A cutting machine's rails stand on welded posts, and this part joins one post to a concrete floor with four M12 anchors. Measured from the foot's centre, two upright plates, 8 mm thick and 200 mm wide at the bottom, stand with their middles 86 mm to either side; each has a central tab, 60 mm wide, that reaches 7 mm down. The post brings at most 800 N of weight and 340 N sideways, square to the uprights and 716 mm above the floor, in a shop with sparks and wet floors; the foot must stay within 300 x 300 mm, and 1,800 are needed a year.

The sideways force decides this part: 340 N x 0.716 m is 243 N m on the anchors. I cut the foot by laser from 8 mm S235, the uprights' own thickness, so that both weld alike, and it is powder coated with the finished post.

The plate is 250 x 230 mm. The anchor holes, 14 mm wide, lie 107 mm out and 90 mm to front and rear, outside the uprights where a spanner reaches. Tipping about the far edge, 232 mm away, pulls each of two anchors with 243/0.232/2, about 520 N, which is light for M12.

Two slots of 8.2 x 60.2 mm take the tabs with 0.2 mm of play, so the uprights place themselves for welding. The tabs end 1 mm short of the underside, and the foot sits flat on the floor.

CAD program (FreeCAD, mm):

```python
"""Post foot."""

import FreeCAD as App
import Part
from FreeCAD import Vector

SIDES = (-1, 1)
POST_T = 8
FOOT = (250, 230)
LEG_SPAN = 180
LEG_TAB = 60
LEG_X = (LEG_SPAN - POST_T) / 2
TAB_PLAY = 0.2  # tabs and slots set the plates for welding
ANCHOR_XY, ANCHOR_HOLE = (107, 90), 14  # for M12 floor anchors


def square(half_a, half_b=None):
    return [(s * half_a, t * (half_b or half_a)) for s in SIDES for t in SIDES]


def block(length, width, x=0):
    """A block of the plate's thickness, centred on (x, 0)."""
    return Part.makeBox(length, width, POST_T, Vector(x - length / 2, -width / 2, 0))


def holes(points, d):
    """Cutters for round holes through the plate."""
    return [Part.makeCylinder(d / 2, POST_T, Vector(x, y, 0)) for x, y in points]


def tab_slots():
    return [block(POST_T + TAB_PLAY, LEG_TAB + TAB_PLAY, s * LEG_X) for s in SIDES]


foot = block(*FOOT)
corners = [e for e in foot.Edges if abs(e.CenterOfMass.z - POST_T / 2) < 0.01]
foot = foot.makeFillet(5, corners)
foot = foot.cut(tab_slots() + holes(square(*ANCHOR_XY), ANCHOR_HOLE))

result = foot
Part.show(result)
```
